- Holds the ultrasonic sensor that tells a trailer wash cart it has reached the end wall, and shelters it from above.
- Datum: the top rear edge of the cart's front cross member, at mid-width. The member's top is level and 50.8 mm deep; a second tube of the same size lies directly under it.
- The sensor looks level and forward, under both tubes, with its axis 129.1 mm below the datum.
- It has an M18 x 1 barrel that needs 56 mm ahead of its mounting face, and two nuts, 24 mm across flats and 4 mm thick. It weighs 60 g.
- Its front must not stand out beyond the tubes.
- Spray and detergent from all sides.
- One per cart, 24 a year.

One folded sheet can be both roof and bracket. I laser-cut it from 3 mm 304 and fold it once, with a 4 mm inside radius. The top laps 8 mm onto the cross member, where it is welded along its 262 mm width, and runs back to 54 mm behind the datum. There it turns down into the tail that holds the sensor.

With the mounting face 54 mm back, the 56 mm barrel ends 2 mm under the tubes: the roof covers nearly all of it and nothing stands out in front. The tubes' underside is 27.5 mm above the axis, clear of the nuts.

The tail keeps its full width for the first 40 mm, then tapers to 60 mm at its foot, 22 mm below the axis. The hole is 18.5 mm, so the barrel slips through and its two nuts clamp the sheet.

The model, in CadQuery:

```python
"""Sensor hood. Lies on the front cross member and hangs the wall sensor below the chassis. Origin: on the hood's top at mid-width, over that member's rear face, 3 mm above the datum."""

import math

import cadquery as cq

TUBE = 50.8
SHEET = 3
SHEET_R = 4
ROAD_D = 406
AXLE_Z = ROAD_D / 2
PILLOW_H = 36.5
RAIL_BOTTOM = AXLE_Z + PILLOW_H
DECK = RAIL_BOTTOM + TUBE
PANEL_PLAY = 0.5
HOOD_W, HOOD_DEPTH, HOOD_TAIL_W, SENSOR_Z, SENSOR_D = 262, 54, 60, 212, 18

HOOD_DROP = DECK + TUBE + SHEET - SENSOR_Z
HOOD_LAP, HOOD_SKIRT, HOOD_TAIL = 8, 40, 22

edge = SHEET_R + SHEET
bend_y = HOOD_DEPTH - edge
diagonal = math.sqrt(0.5)

# top sheet and its right-angle bend
top = (
    cq.Workplane("YZ", origin=(-HOOD_W / 2, 0, 0))
    .moveTo(-HOOD_LAP, 0)
    .lineTo(bend_y, 0)
    .threePointArc((bend_y + edge * diagonal, -edge + edge * diagonal), (HOOD_DEPTH, -edge))
    .lineTo(HOOD_DEPTH - SHEET, -edge)
    .threePointArc((bend_y + SHEET_R * diagonal, -edge + SHEET_R * diagonal), (bend_y, -SHEET))
    .lineTo(-HOOD_LAP, -SHEET)
    .close()
    .extrude(HOOD_W)
)

half = [(HOOD_W / 2, -edge), (HOOD_W / 2, -HOOD_SKIRT), (HOOD_TAIL_W / 2, -HOOD_DROP - HOOD_TAIL)]  # tail
panel = (
    cq.Workplane("XZ", origin=(0, HOOD_DEPTH, 0))
    .polyline(half + [(-x, z) for x, z in half[::-1]])
    .close()
    .extrude(SHEET)
    .edges("|Y and (not >Z)")
    .fillet(5)
    .moveTo(0, -HOOD_DROP)
    .circle((SENSOR_D + PANEL_PLAY) / 2)
    .cutThruAll()
)

result = top.union(panel)
```
